The upper suspension arm of a small off-road vehicle has two legs of 20 mm square tube that converge from an inner pivot axis to one outer eye, and it needs a member across their top faces to keep the triangle stiff. Measured from the inner axis, the leg centrelines start at y = ±64.5 and close by 13.3° each; the eyes, 28 mm in diameter, are centred at 0 and 238 mm. A 64 mm coil spring passes between the legs and, as the arm moves, sweeps the plane of the top faces out to 103 mm from the inner axis, while full drive torque pushes the outer eye fore and aft with 1.4 kN; the yearly need is 400.

The fore-and-aft push tries to fold the two legs sideways. A flat plate welded to both stops that in shear, so thin sheet is enough: 2 mm S235, laser-cut, with no bends.

It runs from 16 to 214 mm, just short of the eyes at both ends, which leaves their welds accessible. Its outer edges lie 6 mm outside the leg centrelines. That leaves about 4 mm of bare tube beside each edge as a ledge for the fillet weld.

The spring decides the rest. The notch opens toward the inner axis, and its sides follow the legs, so an even strip about 12 mm wide stays on each tube. It closes in a 37 mm radius that ends at 121 mm, 18 mm beyond the spring's furthest sweep. A round end also has no corner from which a crack could start under the reversing push.

The part in FreeCAD (millimetres):

```python
"""Arm web. Top plate of the upper arm, notched for the spring."""

import math
import FreeCAD as App
import Part
from FreeCAD import Vector

sin, cos, tan = (lambda a, f=f: f(math.radians(a)) for f in (math.sin, math.cos, math.tan))
SHEET = 2
EYE_Y = 64.5
LEG_ANGLE = 13.3
WEB_FROM, WEB_TO, WEB_LAP, NOTCH_AT, NOTCH_R = 16, 214, 6, 84, 37

leg_y = lambda s: EYE_Y - s * tan(LEG_ANGLE)

points = [Vector(s, side * (leg_y(s) + WEB_LAP), 0) for s, side in ((WEB_FROM, -1), (WEB_TO, -1), (WEB_TO, 1), (WEB_FROM, 1))]
web = Part.Face(Part.makePolygon(points + points[:1])).extrude(Vector(0, 0, SHEET))
web = web.makeFillet(3, [e for e in web.Edges if e.BoundBox.ZLength > SHEET / 2])

tip = Vector(NOTCH_AT + NOTCH_R * sin(LEG_ANGLE), NOTCH_R * cos(LEG_ANGLE), 0)
mouth = tip.y + tip.x * tan(LEG_ANGLE)
low_tip = Vector(tip.x, -tip.y, 0)
sides = Part.makePolygon([tip, Vector(0, mouth, 0), Vector(0, -mouth, 0), low_tip])
arc = Part.Arc(low_tip, Vector(NOTCH_AT + NOTCH_R, 0, 0), tip).toShape()
notch = Part.Face(Part.Wire(sides.Edges + [arc])).extrude(Vector(0, 0, SHEET))

result = web.cut(notch).removeSplitter()
Part.show(result)
```
